A window cleaning robot carries its water inside one flank. Datum: fan axis on the glass; x along the body, z off the glass.

- Volume with lid: at least 40 ml. A flat lid is joined at z = 50.
- Room: x from -5 to 107, y from -58 to -27, and within 59 mm of (72, 0) beyond x = 72. The fan housing reaches y = -38 at x = 0. The main board's edge runs from (16, -33) to (27, -25).
- Floor: above z = 28 over the air duct and its cover (y above -34, or x below 36), elsewhere above z = 18.
- Base towers at (47, -44) and (85, -43): 10 mm across, tops at z = 20.5, with 2.9 mm screws entering 7.7 mm.
- Atomiser in a rubber ring, 18.6 x 3.6 mm, its back centred at (14, -49, 39.8) and facing outward, tilted 20° toward the glass. A cover with two screws clamps it.
- A felt wick, 4 mm thick, lies at z = 39.
- No leaks in any position. 60,000 a year.

The air duct lies under part of the room, so the tank has two levels. A shallow part spans the full width, and a sump beside the duct goes down to z = 20.5. Together they hold about 43 ml.

ABS moulds well at 1.6 mm and welds to a lid of the same plastic. The walls taper toward the floor, so the core leaves through the open top. Only the atomiser's seat needs a slide.

That seat is a collar round the rubber ring, on a wall that leans 20° with it. A 10 mm outlet lies behind, and a boss on each side takes the cover's screws.

Collars under the floor slip over the base's towers and locate the tank. The screw posts are blind, with about 1.6 mm of plastic over the pilot holes, so the screws can't cause a leak. Three pins hold the wick at its height; two of them stand on the screw posts.

CAD program (CadQuery, mm):

```python
"""Water tank."""

import math
import cadquery as cq


def tan(degrees):
    return math.tan(math.radians(degrees))


def polar(radius, degrees):
    return radius * math.cos(math.radians(degrees)), radius * math.sin(math.radians(degrees))


DRAFT = 1
CORE_DRAFT = 0.6
LEAD_IN = 0.4
BIG_PILOT = 2.3
BIG_BOSS = 6
SMALL_PILOT = 1.75
SMALL_BOSS = 4.8
SPRAY_X = 14
SPRAY_HALF = 18.5
TANK_PLAN = [(-3.5, -39.5), (-3.5, -52.1), (33, -52.1), (39, -53.8), (72, -56.4), (88, -52), (104.6, -41), (104, -27.5), (29, -27.5), (12, -38)]
SUMP_PLAN = [(37, -35), (37, -52), (72, -54.5), (87.6, -50.4), (102.6, -40.4), (102.4, -35)]
TANK_T, TANK_TOP, TANK_Z, SUMP_Z = 1.6, 50, 28.5, 20.5
TANK_POSTS, TANK_TOWER, TANK_COLLAR = [(47, -44), (85, -43)], 10, 1.5
WICK_Z = 39
WICK_T = 4
WICK_PIN = 2.4
WICK_PATH = [(SPRAY_X, -43.8), (22.5, -40.7), (32, -32.6), TANK_POSTS[0], (70, -51.2), TANK_POSTS[1], (99.4, -39), (99.2, -30)]
WICK_POSTS = [WICK_PATH[1], *TANK_POSTS]
NOZZLE_Z, NOZZLE_Y, NOZZLE_BOSS_Y, LEAD_EXIT = 39.8, -49, -57.2, 140
NOZZLE_TILT = 20
NOZZLE_SCREWS, NOZZLE_REACH = [(14, 0), (-14, 0)], NOZZLE_Y - NOZZLE_BOSS_Y
MESH_RING_D = 18.6
MESH_RING_BORE = 11
MESH_RING_SET = 3.1
NOZZLE = cq.Plane(origin=(SPRAY_X, NOZZLE_Y, NOZZLE_Z), xDir=(1, 0, 0), normal=(0, *polar(-1, NOZZLE_TILT)))
SPRAY_FACE = cq.Plane(origin=(SPRAY_X, NOZZLE_Y, NOZZLE.toWorldCoords((0, 0, MESH_RING_SET / 2)).z), xDir=(1, 0, 0), normal=(0, -1, 0))


def prism(outline, z0, z1, draft=DRAFT):
    """An outline extruded from z0 to z1; it narrows toward z1 by the draft."""
    body = cq.Workplane(obj=outline).toPending().extrude(abs(z1 - z0), taper=draft)
    if z1 < z0:
        body = body.mirror("XY")
    return body.translate((0, 0, z0))


def posts(places, z0, z1, d, draft=DRAFT):
    """Round posts from z0 to z1, d across at z1 and wider toward z0 by the draft."""
    height = abs(z1 - z0)
    along = cq.Vector(0, 0, math.copysign(1, z1 - z0))
    solids = []
    for x, y in places:
        foot = cq.Vector(x, y, z0)
        if draft:
            solids.append(cq.Solid.makeCone(d / 2 + height * tan(draft), d / 2, height, foot, along))
        else:
            solids.append(cq.Solid.makeCylinder(d / 2, height, foot, along))
    return cq.Workplane(obj=cq.Compound.makeCompound(solids))


def bores(places, z0, z1, d, lead_in=LEAD_IN):
    """Plain holes from their mouth at z0 to z1, with a lead-in."""
    return posts(places, z0, z1, d, 0).union(posts(places, z0, z0 + math.copysign(lead_in, z1 - z0), d, 45))


def pilots(places, z0, z1, d):
    """Cored holes for thread-forming screws, d across at half their depth."""
    core = posts(places, z0, z1, d - abs(z1 - z0) * tan(CORE_DRAFT), CORE_DRAFT)
    return core.union(posts(places, z0, z0 + math.copysign(LEAD_IN, z1 - z0), d, 45))


def plan(corners, radius, grow=0):
    """A polygon with round corners, grown or shrunk all round."""
    outline = cq.Workplane("XY").polyline(corners).close()
    if grow:
        outline = outline.offset2D(grow, "intersection")
    wire = outline.val()
    return wire.fillet2D(radius, wire.Vertices())


def oblong(x, y, length, width, turn=0):
    return cq.Workplane("XY").transformed(offset=(x, y, 0), rotate=(0, 0, turn)).rect(length, width).val()


def on_spray_face(part):
    """A part drawn flat, set on the face of the spray cover."""
    return cq.Workplane(obj=part.val().moved(cq.Location(SPRAY_FACE)))


def before_mesh(level):
    """All that lies in front of a plane square to the jet, over the width of the tank's neck."""
    return cq.Workplane(NOZZLE).workplane(offset=level).box(2 * SPRAY_HALF + 1, 60, 40, centered=(True, True, False))


def tank_slant(depth):
    """The wedge that leans the neck's wall toward the glass, or a surface depth behind it."""
    return (
        cq.Workplane(NOZZLE)
        .workplane(offset=-depth)
        .center(-10, 0)
        .rect(2 * (SPRAY_HALF + depth + 10), 40)
        .extrude(20, taper=-5)
    )


def tank_room(depth=TANK_T):
    """The water's room, or the solid under a surface depth below the tank's outside."""
    return (
        prism(plan(TANK_PLAN, 1 + TANK_T - depth, -depth), TANK_TOP, TANK_Z + depth, 0.7)
        .cut(tank_slant(depth))
        .union(prism(plan(SUMP_PLAN, 1 + TANK_T - depth, -depth), TANK_Z + depth, SUMP_Z + depth))
    )


def nozzle_seat():
    """Collar for the atomiser's ring and the bosses for the spray cover."""
    collar = posts([(0, 0)], -5, 7, MESH_RING_D + 2.4, 0.5)
    pocket = posts([(0, 0)], -5, 7, MESH_RING_D + 0.2, 0).union(
        prism(oblong(*polar(MESH_RING_D / 2, LEAD_EXIT), 5, 3, turn=LEAD_EXIT), 7, 0, 3)
    )
    bosses = posts(NOZZLE_SCREWS, -1.2, NOZZLE_REACH, SMALL_BOSS).cut(
        pilots(NOZZLE_SCREWS, NOZZLE_REACH, 1, SMALL_PILOT)
    )
    return (
        on_spray_face(collar)
        .intersect(before_mesh(-TANK_T / 2))
        .cut(before_mesh(MESH_RING_SET - 0.3))
        .cut(on_spray_face(pocket).intersect(before_mesh(0)))
        .union(on_spray_face(bosses).intersect(before_mesh(-TANK_T / 2)))
    )


def outlet():
    hole = posts([(0, NOZZLE_Z - SPRAY_FACE.origin.z)], 4, -4, MESH_RING_BORE - 1, 0)
    return on_spray_face(hole).intersect(before_mesh(-TANK_T - 0.5))


tank = (
    tank_room(0)
    .cut(tank_room())
    # Screw posts, and the collars that set them on the base's towers
    .union(posts(TANK_POSTS, SUMP_Z + TANK_T, SUMP_Z + 10, BIG_BOSS - 0.2))
    .union(posts(TANK_POSTS, SUMP_Z, SUMP_Z - TANK_COLLAR, TANK_TOWER + 3))
    .cut(bores(TANK_POSTS, SUMP_Z - TANK_COLLAR, SUMP_Z, TANK_TOWER + 0.3))
    .cut(pilots(TANK_POSTS, SUMP_Z, SUMP_Z + 8.4, BIG_PILOT))
    .union(posts(WICK_POSTS, TANK_Z + TANK_T, WICK_Z, WICK_PIN + 1.2))
    .union(posts(WICK_POSTS, WICK_Z, WICK_Z + WICK_T, WICK_PIN - 0.4, 3))
    .union(nozzle_seat())
    .cut(outlet())
)

result = tank
```
